- Carries the cable fittings of a machine's control column and covers an opening low in its front wall.
- Opening: 164 × 82 mm, corner radius 10 mm; its centre is the datum.
- M5 threads in the wall, which is earthed steel, at 91 mm to each side and 47 mm above and below.
- Fittings: four sockets with M20 × 1.5 thread, 14 mm long, 23 mm across the flats; one gland with M32 × 1.5 thread, 9 mm long, 36 mm across the flats. All must be fitted and changed from outside, with a spanner.
- The gland holds a 13 mm supply lead of 400 V and a 6 mm signal lead, which get pulled and kicked.
- Oil mist and dust in the air.
- Yearly need: 80.

The fittings have to go in from outside, so the plate itself holds their threads and no nuts sit behind it. That calls for thickness: 4.76 mm gives three full turns at 1.5 mm pitch. The plate is laser-cut S235, tapped, and powder-coated black with the threads masked. With no more masked than that, the coat parts the plate from the earthed wall, and a damaged supply lead could make it live. A ring 12 mm across therefore stays bare round one screw hole on the front, and a toothed washer 10 mm across bites into it under that screw's head. A tap run through the wall's thread there clears it of paint, so that this screw earths the plate.

It is 200 × 112 mm and laps the opening by 18 mm at the ends and 15 mm above and below. Four 5.5 mm holes take the M5 screws. Laid dry on the wall, the plate would let oil mist and dust in at the joint, so it is set in an unbroken bead of oil-resistant sealant round the opening, inside the screws. The fittings can still be changed without taking it off.

Three sockets and the gland stand in a row 20 mm below the centre, 40 mm apart, and the fourth socket sits above the first. Between the gland's hexagon and the next socket about 6 mm remains even corner to corner. The gland's thread ends 6 mm inside the opening's side and 5 mm above its lower edge, so nothing touches the wall behind.

The model, in FreeCAD:

```python
"""Connector plate."""

import FreeCAD as App
import Part
from FreeCAD import Vector

T5 = 4.76
CLEAR = {3: 3.4, 4: 4.5, 5: 5.5, 6: 6.6, 8: 9, 10: 11, 12: 13.5, 16: 17.5}  # ISO 273 medium


def grid(xs, ys):
    return [(x, y) for x in xs for y in ys]


def about(centre, *offsets):
    """Both sides of a centre."""
    return sorted(centre + side * offset for offset in offsets for side in (-1, 1))


PORT_W = 200
PORT_H = 112
PORT_SCREWS = grid(about(0, PORT_W / 2 - 9), about(0, PORT_H / 2 - 9))
PORT_SOCKETS, PORT_GLAND = [(-60, 22), (-60, -20), (-20, -20), (20, -20)], (60, -20)
SUPPLY_GLAND = 32


def holes(points, d, depth):
    return [Part.makeCylinder(d / 2, depth, Vector(x, y, 0)) for x, y in points]


part = Part.makeBox(PORT_W, PORT_H, T5, Vector(-PORT_W / 2, -PORT_H / 2, 0))
part = part.makeFillet(6, [e for e in part.Edges if e.BoundBox.ZLength > T5 / 2])
part = part.cut(holes(PORT_SCREWS, CLEAR[5], T5))  # round one, the front stays bare 12 across: its screw earths the plate
part = part.cut(holes(PORT_SOCKETS, 20, T5))  # M20 x 1.5
part = part.cut(holes([PORT_GLAND], SUPPLY_GLAND, T5))  # M32 x 1.5

result = part
Part.show(result)
```
